- Fixed nut of a pull-to-twist tool: a grooved rod slides through it without turning, and the guide turns the tool.
- Datum: inner face of the tube's rolled rear rim (8.5 mm mouth); forward is into the tube.
- Rod: 6 mm outside, 3.75 mm root, nine right-hand grooves of 30 mm lead, greased steel. Its plain 6 mm shoulder comes 1 mm inside the datum at home.
- Tube bore: 11 mm, narrowing to 10 mm between 16.5 and 20.5 mm forward.
- After fitting, two opposite flutes, 0.9 mm deep, are staked into the tube over the last 6 mm with punches of 1.2 mm radius, to lock the guide.
- Stop sleeve on the rod: 7.5 mm across, 117 mm forward at home. It strikes the guide after the stroke, which must be at least 85 mm.
- Spring of 9.2 mm outside bears on the front, up to 8.4 N.
- Short yank of 445 N, also with the tool held fast: 2.1 Nm.
- 8,000 a year.

Nine helical ribs inside a 6.2 mm bore are slow to cut but easy to mould round a core that is screwed out. Acetal slides well on greased steel and stands oil.

At 27 mm long, the guide leaves a 90 mm stroke. Its ribs run for 25.5 mm, with 0.1 mm of play, and the yank loads their flanks to no more than about 5 MPa. The back has a recess, 7 mm wide and 1.5 mm deep, for the rod's shoulder.

Outside, a cone seats in the tube's taper and stops the guide going forward; the rim stops it going back. Two moulded grooves receive the flutes. They are the tight spot: 2.1 Nm at 5 mm radius on 5 mm² each is about 42 MPa, against a yield near 65 MPa. That suits a yank, not a lasting load.

A flat along one side stands 0.8 mm clear of the wide bore. The gate goes there, so its stub cannot touch the tube.

The part in FreeCAD (millimetres):

```python
"""Guide. A sleeve nut with a helical rib for each groove of the rod.

z = 0 is its front face; its back, at z = 27, lies against the tube's rim. TUBE_END and SWELL_X count from the tool's pivot.
"""

import FreeCAD as App
import Part
from FreeCAD import Vector

TUBE_D, WALL, TUBE_END = 12, 1, 214.5
SWELL_X, SWELL_L, SWELL_D = 193, 4, 13
STAKE_R = 1.2
STAKE_DEPTH = 0.9
STAKE_L = 6
ROD_D, LEAD, STROKE, STARTS, MODULE = 6, 30, 90, 9, 0.5  # the spiral is hobbed like a helical pinion
GROOVE = [(0, 0.2), (0.15, 0.33), (0.5, 0.42), (1.05, 0.82)]  # height over the root, half width; the involute is drawn in straights
GUIDE_L, GUIDE_FRONT_D, GUIDE_PLAY, RIB_PLAY = 27, 9.6, 0.1, 0.1
RECESS_D, RECESS_L = 7, 1.5  # in the guide's back, for the rod's shoulder
GATE_Y = 4.7  # a flat along the guide keeps the stub of its gate clear of the tube
ROOT_D = ROD_D - 4.5 * MODULE
GUIDE_X = TUBE_END - WALL - GUIDE_L
AXIS = Vector(0, 0, 1)


def turned(*outline):
    """A round piece from its (radius, z) outline."""
    # drawn towards +y, so that the seam falls to the gate's flat
    points = [Vector(0, r, z) for r, z in outline]
    return Part.Face(Part.makePolygon(points + points[:1])).revolve(Vector(), AXIS, 360)


def swell(off):
    """Outline of the tube's wide end, off inside its outer face."""
    return [(TUBE_D / 2 - off, SWELL_X), (SWELL_D / 2 - off, SWELL_X + SWELL_L)]


def flutes(grow):
    """The two staking punches, grown by so much."""
    place = Vector(SWELL_D / 2 + STAKE_R - STAKE_DEPTH, 0, TUBE_END - WALL - STAKE_L)
    tip = Part.makeSphere(STAKE_R + grow, place, AXIS, -90, 0, 360)
    punch = Part.makeCylinder(STAKE_R + grow, STAKE_L + WALL, place).fuse(tip)
    return [punch, punch.rotated(Vector(), AXIS, 180)]


def spiral(start, length, play=0):
    """The grooved part of the rod, right-handed, grown by play; start is measured from the rod's front shoulder."""
    flank = [(max(high, 2 * play), half - play) for high, half in GROOVE[bool(play):]]
    # the last straight runs on past the rod's surface
    flank[-1] = (2 * flank[-1][0] - flank[-2][0], 2 * flank[-1][1] - flank[-2][1])
    groove = [Vector(ROOT_D / 2 + high, -half, 0) for high, half in flank]
    groove += [Vector(ROOT_D / 2 + high, half, 0) for high, half in flank[::-1]]
    groove = Part.Face(Part.makePolygon(groove + groove[:1]))
    grooves = [
        groove.rotated(Vector(), AXIS, 360 * start / LEAD + 360 * i / STARTS)
        for i in range(STARTS)
    ]
    rod = Part.Face(Part.Wire(Part.makeCircle(ROD_D / 2 + play)))
    section = rod.cut(grooves).Faces[0].OuterWire

    spine = Part.Wire(Part.makeLine(Vector(), Vector(0, 0, length)))
    sweep = Part.BRepOffsetAPI.MakePipeShell(spine)
    sweep.setAuxiliarySpine(Part.makeHelix(LEAD, length, ROD_D / 2), True, 0)
    sweep.add(section)
    sweep.build()
    sweep.makeSolid()
    return sweep.shape()


def guide_body():
    """Its cone lies in the tube's, and the rolled rim holds it there."""
    (bore, start), (seat, _) = swell(WALL)
    cone = [(r, start + (r - bore) * SWELL_L / (seat - bore)) for r in (GUIDE_FRONT_D / 2, seat - GUIDE_PLAY / 2)]
    back = GUIDE_X + GUIDE_L
    gate = Part.makeBox(2 * SWELL_D, SWELL_D, GUIDE_L + 2, Vector(-SWELL_D, GATE_Y, GUIDE_X - 1))
    body = turned(
        (0, GUIDE_X), (GUIDE_FRONT_D / 2, GUIDE_X), *cone, (cone[1][0], back),
        (RECESS_D / 2, back), (RECESS_D / 2, back - RECESS_L), (0, back - RECESS_L)
    )
    body = body.cut([*flutes(WALL), gate])
    return body.translated(Vector(0, 0, -GUIDE_X))


result = guide_body().cut(spiral(STROKE, GUIDE_L, RIB_PLAY))
Part.show(result)
```
